Beside a delivery robot's door opening, the right front of the upper body needs a cover from the sill, 633 mm above the floor, up to the cap; 2,000 are made a year. All radii are from the body's axis: the cover below has an outside radius of 206 mm and an inside of 203, the door turns inside at 193 mm and when shut ends 50 degrees from the opening's middle, and a box 240 mm wide must pass between this cover and its opposite. The cap, 199.4 mm in radius, hangs behind its top edge, with a lower edge at 879 mm at the side seam, 864 at 80 mm in front of it, 840 at 112 and 806 at 128. At the seam a rail's face stands 201.5 mm from the middle with M3 threads 8 mm in front of the seam at 660 and 755 mm, and 3.1 mm pegs pass the seam at 645 and 730 mm; guests' hands will pull at the free edge.

The box sets the front edge. It starts about 43 degrees from the middle at the sill, which puts it 136 mm to the side and makes the opening 272 mm wide. Higher up it moves to 46 degrees. The shut door ends at 50, so its edge stays hidden.

From there the edge curves back over the cap's lower edge and meets the seam at 889 mm, 10 mm above the cap's hidden rim. A bevel brings the 206 mm skin in to a lip at 200 mm, which closes on the cap with 0.6 mm of gap. The turned-in lip stiffens the free edge only along its length.

Held only by the tongue and the rail's screws, the free edge would be too weak for pulling hands. A pull bends the skin between the edge and those screws, about 150 mm behind it. Skin 3 mm thick and 230 mm high has a second moment of area of 520 mm⁴, so at 2,200 MPa a pull of 50 N would bend it by 50 × 150³ / (3 × 2,200 × 520) = 49 mm. The tongue and the top lip lessen this, but the upper part of the edge would still give by centimetres. So an M3 screw, 8 mm long, ties it to the cap where the two lap, 52 degrees from the middle and 826 mm up, through a 3.6 mm hole square to the skin. Its tip stays 4 mm clear of the door. The cap's designer is asked for a threaded boss there, 8 mm across, that fills the 3.3 mm between them, and for its mirror image at the opposite cover. The lip then carries the pull between screw and tongue, and a pull test on the first mouldings must show that this is enough.

The part is 3 mm ABS, injection-moulded. It is drawn sideways, in the direction of its two screw holes at the seam, so the mould needs no slide for them. The hole for the cap's screw points 38 degrees away from that, so it is drilled after moulding. A tongue drops inside the cover below and holds the lower edge. Notches in the seam clear the pegs.

The model, in FreeCAD:

```python
"""Right cheek."""

import math
import FreeCAD as App
import Part
from FreeCAD import Vector

WALL = 3
SEAM = 0.5
BODY_Z = 260
SILL_Z = 633
SHELL_TOP = 940
BODY = [(237, BODY_Z), (212, 430), (206, SILL_Z)]
SHELL_TOP_R = 205
PANEL_R = 200
TONGUE_T, TONGUE_H, TONGUE_PLAY = 2, 5, 0.3
EDGE_Z, EDGE_BEVEL, EDGE_LAND = 889, 7, 1.2
CHEEK_INNER = [(42.2, 615), (45, 704), (46.2, 790), (47.3, 825), (51.5, 851), (60, 868), (75, 879), (90, EDGE_Z), (96, 893)]  # bearing, height
CHEEK_OUTER = [(45.3, 615), (48, 704), (49, 789), (50, 821), (53.5, 845), (61, 860), (75, 872), (90, EDGE_Z - EDGE_BEVEL), (96, 886)]
PEG_Z = (520, 645, 730)
PEG_NOTCH = 5
CAP_FOOT, CAP_DRAFT = (199.4, 805), 1
DOOR_R = 193
RAIL_X, SEAT_X, SHELL_SCREW_Y = 201.5, 206, 8
UPPER_SCREW_Z = (660, 755)
CAP_SCREW = (52, 826)  # bearing, height; ties the free edge to the cap
CLEAR = {3: 3.4, 4: 4.5, 5: 5.5, 6: 6.6}  # ISO 273 medium
FAR = 400


def sin(degrees):
    return math.sin(math.radians(degrees))


def cos(degrees):
    return math.cos(math.radians(degrees))


def tan(degrees):
    return math.tan(math.radians(degrees))


def polar(radius, bearing):
    return radius * sin(bearing), -radius * cos(bearing)


def both(size, about=0):
    return about - size, about + size


def slab(x=(-FAR, FAR), y=(-FAR, FAR), z=(0, 1000)):
    """A block between limits."""
    return Part.makeBox(*(abs(b - a) for a, b in (x, y, z)), Vector(min(x), min(y), min(z)))


def spun(*outline):
    """The solid of a half section (radius, height) about z."""
    points = [Vector(r, 0, z) for r, z in outline]
    return Part.Face(Part.makePolygon(points + points[:1])).revolve(Vector(0, 0, 0), Vector(0, 0, 1), 360)


def radial_hole(radius, bearing, z):
    """A cylinder that points outward from the axis."""
    return Part.makeCylinder(radius, 40, Vector(*polar(DOOR_R, bearing), z), Vector(*polar(1, bearing), 0))


def arc_radius(arc, z):
    """Radius at height z of a profile that is an arc through three points."""
    circle = Part.Arc(*[Vector(r, h, 0) for r, h in arc]).toShape().Curve
    centre = circle.Center
    return centre.x + math.copysign(math.sqrt(circle.Radius**2 - (z - centre.y) ** 2), arc[1][0] - centre.x)


def body_radius(z):
    waist = BODY[-1][0]
    return arc_radius(BODY, z) if z < SILL_Z else waist + (SHELL_TOP_R - waist) * (z - SILL_Z) / (SHELL_TOP - SILL_Z)


def lip_radius(z):
    """Radius that the cover's edge turns in to; above the cap's foot it follows the cap's draft."""
    return PANEL_R - max(z - CAP_FOOT[1], 0) * tan(CAP_DRAFT)


def bevel(inner, outer, inset):
    """The ruled face between two lines (bearing, radius, height) on the body, run on past both."""
    a, b = ([Vector(*polar(r - inset, bearing), z) for bearing, r, z in line] for line in (inner, outer))
    steps = [0.0]
    for p, q in zip(a, a[1:]):
        steps.append(steps[-1] + (q - p).Length)
    rails = []
    for f in (-0.45, 1.4):
        curve = Part.BSplineCurve()
        curve.interpolate(Points=[p + (q - p) * f for p, q in zip(a, b)], Parameters=steps)
        rails.append(curve.toShape())
    return Part.makeRuledSurface(*rails)


def side_of(solid, face, point):
    """The part of a solid on that side of a face where the point lies."""
    pieces, _ = solid.generalFuse([face])
    return next(part for part in pieces.Solids if part.isInside(point, 1e-6, False))


def body_form(inset):
    """The plain round body above the sill."""
    return Part.makeCone(BODY[-1][0] - inset, SHELL_TOP_R - inset, SHELL_TOP - SILL_Z, Vector(0, 0, SILL_Z))


def lip_form(grow):
    return spun((0, 600), *[(lip_radius(z) + grow, z) for z in (600, CAP_FOOT[1], 1000)], (0, 1000))


def upper_form(inset):
    """The upper body up to its bevelled edge."""
    room = slab(x=(100, FAR), y=(-FAR, 5))
    edge = [(b, lip_radius(z) + EDGE_LAND, z) for b, z in CHEEK_INNER]
    point = Vector(*polar(PANEL_R + 2 - inset, 80), 700)
    layer = body_form(inset).cut(lip_form(-inset)).common(room).Solids[0]
    form = side_of(layer, bevel(edge, [(b, body_radius(z), z) for b, z in CHEEK_OUTER], inset), point)
    return form if inset else side_of(form, bevel([(b, r - 2, z) for b, r, z in edge], edge, 0), point)


def tongue(radius, z, gap=SEAM):
    """The lap under a shell's lower edge, which drops inside the piece below."""
    out = radius - WALL - TONGUE_PLAY
    return spun((out - TONGUE_T, z - TONGUE_H), (out - 0.5, z - TONGUE_H), (out, z - TONGUE_H + 1.5), (out, z + gap), (out + 1, z + gap), (out + 1, z + 6), (out - TONGUE_T, z + 2.5))


def rail_pad(side, way, z):
    """Flats inside and outside a shell, where a screw draws it to the side rail."""
    inside = slab((side * RAIL_X, side * (RAIL_X + 2)), (way * SEAM / 2, way * 26), both(7, z))
    return inside.fuse(slab((side * (RAIL_X + 2), side * SEAT_X), (way * SEAM / 2, way * 14), both(7, z)))


def rail_hole(side, way, z):
    return Part.makeCylinder(CLEAR[3] / 2 + 0.1, 100, Vector(side * RAIL_X, way * SHELL_SCREW_Y, z), Vector(side, 0, 0))


def peg_notches(low, high):
    """Where the side strip's pegs pass the upright seam, between two heights."""
    return [radial_hole(PEG_NOTCH / 2, 90, z) for z in PEG_Z if low < z < high]


def make_right_cheek():
    cheek = upper_form(0).cut(upper_form(WALL))
    cheek = cheek.common(slab(y=(-FAR, -SEAM / 2), z=(SILL_Z + SEAM, SHELL_TOP)))
    cheek = cheek.fuse(tongue(*BODY[-1]).common(slab(x=(0, FAR), y=(-130, -40)))).removeSplitter()
    for notch in peg_notches(SILL_Z, SHELL_TOP):
        cheek = cheek.cut(notch)
    for z in UPPER_SCREW_Z:
        cheek = cheek.fuse(rail_pad(1, -1, z)).removeSplitter()
        cheek = cheek.cut(rail_hole(1, -1, z))
    bearing, z = CAP_SCREW  # drilled square to the skin after moulding
    cheek = cheek.cut(radial_hole(CLEAR[3] / 2 + 0.1, bearing, z))
    return cheek.removeSplitter()


result = make_right_cheek()
Part.show(result)
```
